- Job: the running rim of the front wheel in a rubber track. It guides the belt and takes its tension.
- Belt: its inner face runs 110 mm from the wheel's axis. Two rows of guide horns, 18 mm high, leave a lane 30 mm wide between them, centred on the wheel.
- Hub: a steel sleeve of 80 mm outside diameter, 79 mm long, centred on the same plane. The two become one wheel.
- Load: up to 29 kN from the belt and 22 kN from the ground together, turning slowly.
- Surroundings: mud, grit, water and road salt.
- Quantity: 80 a year.

The belt fixes the radius at 110 mm, and the horns leave a 30 mm lane. A disc 25 mm thick runs in it with 2.5 mm free on each side.

A flat disc needs no forming, so I cut it by laser from S355 plate and weld it to the hub. The bore is 80.4 mm, which lets the 80 mm hub slip in.

Six holes of 34 mm on a 148 mm circle take out about 1.1 kg. They leave 19 mm of rim outside them and 40 mm of metal between neighbours. The two loads, at right angles, add up to 36 kN. If all of it pressed on the rim over one hole, that rim would bend as a short built-in beam: 36,000 x 34 / 8 over a modulus of 1,504 mm³ gives 102 MPa. The wheel is painted after welding.

CAD program (build123d, mm):

```python
"""Idler disc."""

from math import cos, radians, sin
from build123d import *

IDLER_R = 110
IDLER_T = 25
IDLER_HUB = (80, 79)


def ring_of(pcd, count, start=0):
    return [(pcd / 2 * cos(a), pcd / 2 * sin(a)) for a in (radians(start + 360 * k / count) for k in range(count))]


def discs(d, *points, mode=Mode.ADD):
    with Locations(*points):
        Circle(d / 2, mode=mode)


def holes(d, *points):
    discs(d, *points, mode=Mode.SUBTRACT)


with BuildPart() as disc:
    with BuildSketch():
        Circle(IDLER_R)
        holes(IDLER_HUB[0] + 0.4, (0, 0))
        holes(34, *ring_of(148, 6))
    extrude(amount=IDLER_T / 2, both=True)

result = disc.part
```
